A robot's hip has a drum with a motor drive inside. Its outer side is open, so that screws can be reached during assembly, and needs a cover.

Take the drum's axis as x, with x = 0 at its middle. On the open half the casting offers a bed of radius 53 at each end, from x = ±30 to ±37, with radial M2.5 threads at x = ±33: one at the middle of the half and one 9° from each of its edges. The closed half has radius 55. Rings of the same radius begin at x = ±37.2.

The leg's yoke swings round the drum and passes at radius 56.3, so nothing may stand beyond that. Loads are touches and dust, indoors. Make 2,000 a year; each must come off for service.

The cover completes the drum's cylinder, so it is a half shell with an outer radius of 55 and an inner one of 53. That leaves 1.3 mm to the swinging yoke. A wall of 2 mm still takes the countersunk head of an M2.5 screw, which is about 1.6 mm high; a raised head would hit the yoke.

PC-ABS, injection moulded, suits 2,000 thin shells a year. A half cylinder opens toward its mould's core, and its two ends get draft.

The six screws are radial. Only the middle pair points along the mould's opening, and the other four lie almost across it. Rather than add slides, all six holes are drilled and countersunk in one jig. The shell is 73.8 mm long at its two straight edges and leaves 0.3 mm to each end ring there; the draft widens this gap to 0.85 mm at the middle of the half. Along the drum's edge it leaves 0.3 mm.

The part in FreeCAD (millimetres):

```python
"""Drum cover."""

import math

import FreeCAD as App
import Part
from FreeCAD import Vector

SEAM = 0.3  # between covers
CLEARANCE = {2.5: 2.9}
DRUM_R = 55
DRUM_HALF = 37
DRUM_COVER_T = 2
DRUM_SCREW_X = 33
DRUM_SCREW_ANGLES = (9, 90, 171)
X = Vector(1, 0, 0)


def polar(r, degrees):
    return r * math.cos(math.radians(degrees)), r * math.sin(math.radians(degrees))


def rectangle(x, y, z):
    """A rectangular wire across y, reaching x and z to either side."""
    return Part.makePolygon([Vector(-x, y, -z), Vector(x, y, -z), Vector(x, y, z), Vector(-x, y, z), Vector(-x, y, -z)])


def drafted(x, z, start, end, slope):
    """A prism that narrows from its first end, to leave a mould."""
    by = slope * abs(end - start)
    return Part.makeLoft([rectangle(x, start, z), rectangle(x - by, end, z - by)], True, True)


def cutter(at, way, d, depth, sink, above=0.6):
    """What the drill and countersink take away."""
    r = d / 2
    bottom = sink / 2 - r
    mouth = Part.makeCone(sink / 2 + above, r, bottom + above, at - way * above, way)
    drill = Part.makeCylinder(r, depth + 0.6 - bottom, at + way * bottom, way)
    return mouth.fuse(drill)


def drum_cover_moulding():
    half = drafted(DRUM_HALF - 0.1, 60, -SEAM, -60, 0.01)
    outside = Part.makeCylinder(DRUM_R, 80, Vector(-40, 0, 0), X).common(half)
    core = Part.makeCylinder(DRUM_R - DRUM_COVER_T, 90, Vector(-45, 0, 0), X)
    return outside.cut(core)


def drum_cover_holes():
    holes = []
    for x in (-DRUM_SCREW_X, DRUM_SCREW_X):
        for a in DRUM_SCREW_ANGLES:
            z, y = polar(DRUM_R, a)
            way = Vector(0, polar(1, a)[1], -polar(1, a)[0])
            holes.append(cutter(Vector(x, -y, z), way, CLEARANCE[2.5], DRUM_COVER_T, 5.8))
    return holes


result = drum_cover_moulding().cut(drum_cover_holes())
Part.show(result)
```
